A milled aluminium housing for RF power measurement needs closing after its inner joints have been soldered. It hangs with its opening downwards. Positions are from the middle of the opening.

- Opening: 84 x 44 mm, in a face 108 x 58 mm.
- Six M3 threads, 8 mm deep, at 0 and 36 mm either way along the length, 25.5 mm to each side.
- Four mounting screws lie in 8 mm recesses in the same face, centred 48 mm along and 23 mm to each side. They must stay free.
- The case's bottom cover lies 7 mm below the face.
- The closure must conduct all round against 60 MHz. It carries no load.
- The housing is opened again only for repair. 400 a year.

Nothing loads this part, so a flat piece of 1.5 mm 5052 sheet is enough, laser cut with its holes and deburred. It stays bare, because the contact with the housing is what screens.

The length is 88 mm: 2 mm of overlap at each end of the opening, and no more, since the recesses of the mounting screws begin 44 mm from the middle. Along the sides it covers the full 7 mm walls and is 60 mm wide.

Six 3.4 mm holes match the housing's threads. The screws are 36 mm apart along each side and 51 mm across the ends, a tiny part of the 5 m wavelength, so the seam between them leaks little. With M3 pan heads of 2.4 mm the lid stands 3.9 mm below the housing, 3.1 mm clear of the bottom cover.

CAD program (CadQuery, mm):

```python
"""Coupler lid."""

import cadquery as cq

CLEAR = {3: 3.4, 4: 4.5, 5: 5.5, 6: 6.6}


def grid(xs, ys):
    return [(x, y) for x in xs for y in ys]


T = 1.5
COUPLER = (108, 58, 39)
CAVITY = (84, 44)
LID_HOLES = grid((-36, 0, 36), (-25.5, 25.5))

lid = (
    cq.Workplane("XY")
    .box(CAVITY[0] + 4, COUPLER[1] + 2, T, centered=(True, True, False))
    .faces(">Z")
    .workplane(origin=(0, 0, 0))
    .pushPoints(LID_HOLES)
    .hole(CLEAR[3])
)

result = lid
```
